At the end of a robot arm, this part joins the last joint to the tool flange and lets lamps inside light a ring that people can see from all sides. Heights count from the joint's seam toward the tool: the joint offers a 74 mm spigot, 9 mm long, with ten radial M3 threads at 4.5 mm from 18° and a 3 mm pin at 0°, 3 mm from the seam, and a cover ring needs an 82 mm surface over the same 9 mm. The translucent ring, 81 mm inside and 85 mm outside, sits with its seals between 14 and 24 mm; the tool flange starts at 24 mm with a 64 × 2 mm spigot, six M4 screws on a 72.5 mm circle from 30° and a 3 mm pin at 180°. The lamps stand on a 58 mm board at about 19 mm, torque or bending reaches 100 N m, and 600 are needed a year.

Light has to get out through the same wall that carries the tool. The answer is a sleeve with six wide windows, each 5 mm high, and posts between them only where the M4 screws need metal. At the outer face the windows open about 280° of the circle, and the light ring spreads the rest.

The posts are about 9.5 mm wide at the screws and 8 mm deep. A bending moment of 100 N m pulls the most loaded one with about 920 N, or 14 MPa beside its thread.

The part is turned from 6061 hollow bar, then milled and drilled. The 74 mm bore takes the joint's spigot, with countersunk holes for its ten screws and a notch for its pin. The 82 mm neck carries the cover ring. A collar of 85 mm between 9 and 14 mm is the light ring's upper stop, and the 80.5 mm sleeve below it centres the ring. The 64 mm bore centres the tool flange.

CAD program (build123d, mm):

```python
"""Tool housing. z = 0 is the joint's seam and z points away from the tool, so the brief's heights are negative here."""

from dataclasses import dataclass
from functools import cache
from math import hypot, pi
from build123d import *

EDGE = 0.3  # lead-in chamfer of turned pieces
SLIP = 0.04
PITCH = {3: 0.5, 4: 0.7, 5: 0.8, 6: 1, 8: 1.25}
CLEAR = {3: 3.4, 4: 4.5, 5: 5.5, 6: 6.6, 8: 9}
CLOCK_PIN = 3
CLOCK_DEPTH = 5
CLOCK_NOTCH = 5
SUNK_HEAD, SUNK_BY = 2.24, 0.2  # ISO 10642 head in diameters; how far it lies under the neck


@dataclass(frozen=True)
class Spindle:
    """Diameters of the motor shaft and of all that sits behind the motor"""
    name: str
    cable_bore: float
    tube: float
    shaft_bore: float
    collar: float
    collar_pcd: float
    seal_entry: float  # DIN 3760: the small end of the cone that opens the seal's lip
    seal: float
    front: tuple  # bearing: number, bore, outside, width
    back: tuple
    tail: tuple
    inner_seal: tuple  # shaft, outside, width
    brake_seat: float
    clutch: float
    catch: float
    ring_bore: float
    ring_eye: float  # where the code ring's face begins
    ring: float
    pole: float  # width of a pole of the master track, as the reader chip needs it
    track: float  # from the master track in to the nonius track, likewise
    ring_collar: float
    bulk: float  # mass of the small bought parts, against the main spindle's
    pillar_pcd: float
    board: float
    notch_r: float
    notches: int
    plug_r: float
    lead_slot: float
    tie_shift: float
    post: str

    solenoid_r = property(lambda s: s.catch / 2 + 2)
    pin_r = property(lambda s: s.catch / 2 + 0.3)  # an arm's flank meets the pin at its full width
    reader_r = property(lambda s: CODE_PAIRS * s.pole / pi - s.track / 2)  # midway between the two tracks


SMALL = Spindle("Wrist", cable_bore=12, tube=15, shaft_bore=16, collar=30, collar_pcd=24, seal_entry=27.3, seal=37,
                front=(6705, 25, 32, 4), back=(6704, 20, 27, 4), tail=(6702, 15, 21, 4), inner_seal=(18, 24, 3),
                brake_seat=26, clutch=33, catch=44,
                ring_bore=24, ring_eye=20, ring=34, pole=1.5, track=3.6, ring_collar=28, bulk=0.48,  # read by an iC-MU150
                pillar_pcd=53, board=74, notch_r=30.5, notches=6, plug_r=22.5, lead_slot=7, tie_shift=2, post="Short tie post")
BAND_THICK = 1.5
BAND_SEAT = 1
RING_THICK = 1
PLATE = 4
SEAL_WIDTH = 4
PLATE_WEB = 1.5
BACK_WALL = 7
COLLAR_REACH = 8
SHAFT_TAIL = 8
HUB_FLANGE = 2.85
HUB_THICK = 5.5
HUB_LIP = 1
CODE_RING = 2
READ_GAP = 1.5
CODE_PAIRS = 32
CATCH_THICK = 1.5
WASHER = 0.61
CATCH_Z = HUB_FLANGE + WASHER
PACK_TOP = CATCH_Z + CATCH_THICK + WASHER
PILLAR = 15
POST_D = 5.5
BOARD_THICK = 1.6
TUBE_HEAD = 1.5
GROMMET_GRIP = 2.5


@dataclass(frozen=True)
class Module:
    """One size of joint: its skin first, then its gear and motor."""
    name: str
    d: float
    wall: float
    port_z: float
    port_x: float
    blend: float
    rim_z: float
    slant: float
    top_z: float
    tilt: float
    cap_edge: float
    cap_taper: float
    cap_pcd: float
    cap_screws: int
    neck: float
    spigot: float
    seam_screw: tuple  # thread, length
    screws: int  # round each seam: their friction alone bears a stop on the brake with the full load, as a torque or a bending moment
    gear_size: int
    gear: float
    gear_pcd: float
    gear_screw: tuple
    spline: float
    spline_pcd: float
    spline_grid: int  # equal divisions on which its screws stand
    spline_screw: tuple
    cam: float
    spline_z: float
    race_z: float
    gear_z: float
    ledge_bore: float
    stator: float
    air_gap: float
    stack: float
    end_turn: float
    spindle: Spindle
    gear_grams: float
    motor_grams: float
    motor_torque: float
    motor_amps: float
    brake_spring: tuple  # thickness, free height, height as set
    brake_torque: float  # at which the catch slips, as its nut is set
    rated: float
    peak: float
    speed: float

    neck_d = property(lambda m: m.d - 2 * BAND_THICK)
    land = property(lambda m: m.neck_d + 2 * RING_THICK)
    ledge_z = property(lambda m: m.gear_z + 2 * PLATE)
    ledge_top = property(lambda m: m.race_z + m.gear_screw[1] + 1)
    shaft_z = property(lambda m: m.gear_z - COLLAR_REACH)
    bearing_z = property(lambda m: m.gear_z + SEAL_WIDTH + PLATE_WEB)
    rotor_z = property(lambda m: m.bearing_z + m.spindle.front[3])
    stack_z = property(lambda m: m.rotor_z + 1 + m.end_turn)
    wall_z = property(lambda m: m.stack_z + m.stack + m.end_turn + 1.5)
    back_z = property(lambda m: m.wall_z + BACK_WALL)
    nut_z = property(lambda m: m.back_z + PACK_TOP + m.brake_spring[2])
    shaft_end = property(lambda m: m.back_z + SHAFT_TAIL)
    seal_floor = property(lambda m: m.spline_z - m.spindle.inner_seal[2])
    band_seat = property(lambda m: m.d - 2 * BAND_SEAT)
    board_top = property(lambda m: m.back_z + PILLAR + BOARD_THICK)
    encoder_z = property(lambda m: m.board_top + READ_GAP)
    tube_end = property(lambda m: m.encoder_z + CODE_RING + HUB_THICK - HUB_LIP)
    tube_mouth = property(lambda m: m.tube_end + HUB_LIP + GROMMET_GRIP)
    tube_nose = property(lambda m: -m.neck - TUBE_HEAD - GROMMET_GRIP)
    carrier = property(lambda m: m.stator + 5)
    lead_r = property(lambda m: (m.stator - m.spindle.lead_slot) / 2 - 1)
    post_r = property(lambda m: (m.carrier - POST_D) / 2)


WRIST = Module("Wrist", d=85, wall=3.5, port_z=55, port_x=62, blend=11, rim_z=86, slant=16, top_z=112, tilt=4,
               cap_edge=9, cap_taper=2.5, cap_pcd=71, cap_screws=3, neck=9, spigot=74, seam_screw=(3, 10), screws=10,
               gear_size=17, gear=80, gear_pcd=74, gear_screw=(3, 30), spline=60, spline_pcd=54, spline_grid=20, spline_screw=(3, 10),
               cam=42, spline_z=-1, race_z=10, gear_z=26, ledge_bore=67, stator=60, air_gap=38, stack=14, end_turn=4,
               spindle=SMALL, gear_grams=630, motor_grams=260, motor_torque=0.65, motor_amps=4,
               brake_spring=(0.45, 1.05, 0.85), brake_torque=0.65, rated=51, peak=70, speed=180)
LIGHT_TOP = -14
LIGHT_BOTTOM = -24
LIGHT_SLEEVE = 80.5
TOOL_BORE = 64
TOOL_PCD = 72.5
TOOL_SCREWS = 6
LIGHT_WINDOW = (36, 5)
LIGHT_WINDOW_PCD = 90
TOOL_THREAD = 7.5


def eased(loop):
    """A half section, (diameter, z) counter-clockwise, with a lead-in on each square outer corner.
    A third number is the radius of a hollow arc that ends at that point."""
    out = []
    for before, here, after in zip(loop[-1:] + loop[:-1], loop, loop[1:] + loop[:1]):
        a = ((here[0] - before[0]) / 2, here[1] - before[1])
        b = ((after[0] - here[0]) / 2, after[1] - here[1])
        la, lb = hypot(*a), hypot(*b)
        if here[0] and a[0] * b[1] - a[1] * b[0] > 0.999 * la * lb and min(la, lb) > 2.6 * EDGE:
            out += [(here[0] - 2 * EDGE * a[0] / la, here[1] - EDGE * a[1] / la),
                    (here[0] + 2 * EDGE * b[0] / lb, here[1] + EDGE * b[1] / lb)]
        else:
            out.append(here)
    return out


def half_section(loop):
    with BuildSketch(Plane.XZ) as sketch:
        with BuildLine():
            for a, b in zip(loop, loop[1:] + loop[:1]):
                if len(b) > 2:
                    RadiusArc((a[0] / 2, a[1]), (b[0] / 2, b[1]), b[2])
                else:
                    Line((a[0] / 2, a[1]), (b[0] / 2, b[1]))
        make_face()
    return sketch.sketch


def turned(loop):
    with BuildPart() as part:
        revolve(half_section(loop), Axis.Z)
    return part.part


def drilled_depth(size, thread):
    return thread + 3 * PITCH[size]


@cache
def tapped(size, thread):
    """A blind tapped hole that runs down from the origin."""
    core, deep = size - PITCH[size], drilled_depth(size, thread)
    return turned([(0, -deep - 0.3 * core), (core, -deep), (core, -thread), (size, -thread), (size, EDGE), (0, EDGE)])


def sink_mouth(size):
    return SUNK_HEAD * size + 2 * SUNK_BY


@cache
def countersunk(size, depth):
    d, mouth = CLEAR[size] - 0.2, sink_mouth(size)
    return turned([(0, -depth), (d, -depth), (d, (d - mouth) / 2), (mouth + 2, 1), (0, 1)])


FLIP = Rot(180, 0, 0)


def around(pcd, count, z=0, start=0):
    return [Rot(0, 0, start + 360 * k / count) * Pos(pcd / 2, 0, z) for k in range(count)]


def facing_x(x, z):
    """A frame at (x, 0, z) whose z points along +x."""
    return Location(Plane((x, 0, z), x_dir=(0, 0, 1), z_dir=(1, 0, 0)))


def radial(m, d):
    """The seam screws' places round a neck or spigot of diameter d that ends at z = 0."""
    return [at * facing_x(0, 0) for at in around(d, m.screws, -m.neck / 2, 180 / m.screws)]


def seam_notch(spigot):
    """Takes the pin of the joint's spigot, in the edge of the neck."""
    with BuildPart() as notch:
        with Locations((spigot / 2 + 3, 0, 0)):
            Box(10, CLOCK_PIN + SLIP, 2 * CLOCK_NOTCH)
    return notch.part


TOOL_BOLTS = around(TOOL_PCD, TOOL_SCREWS, LIGHT_BOTTOM, 30)
LIGHT_WINDOWS = around(LIGHT_WINDOW_PCD, TOOL_SCREWS, (LIGHT_TOP + LIGHT_BOTTOM) / 2)
TOOL_DOWEL = Pos(-TOOL_PCD / 2, 0, LIGHT_BOTTOM)


def tool_housing_loop():
    m, sleeve = WRIST, LIGHT_SLEEVE
    return eased([(TOOL_BORE, LIGHT_BOTTOM), (sleeve, LIGHT_BOTTOM), (sleeve, LIGHT_TOP), (m.d, LIGHT_TOP), (m.d, -m.neck), (m.neck_d, -m.neck),
                  (m.neck_d, 0), (m.spigot, 0), (m.spigot, -m.neck - 1), (TOOL_BORE, -m.neck - 1)])


with BuildPart() as part:
    revolve(half_section(tool_housing_loop()), Axis.Z)
    with Locations(radial(WRIST, WRIST.neck_d)):
        add(countersunk(WRIST.seam_screw[0], 7), mode=Mode.SUBTRACT)
    with Locations([at * FLIP for at in TOOL_BOLTS]):
        add(tapped(4, TOOL_THREAD), mode=Mode.SUBTRACT)
    with Locations(LIGHT_WINDOWS):  # only six posts for the screws stand between the lamps and the light ring
        Cylinder(LIGHT_WINDOW[0] / 2, LIGHT_WINDOW[1], mode=Mode.SUBTRACT)
    with Locations(TOOL_DOWEL):
        Hole(CLOCK_PIN / 2, CLOCK_DEPTH)
    add(seam_notch(WRIST.spigot), mode=Mode.SUBTRACT)

result = part.part
```
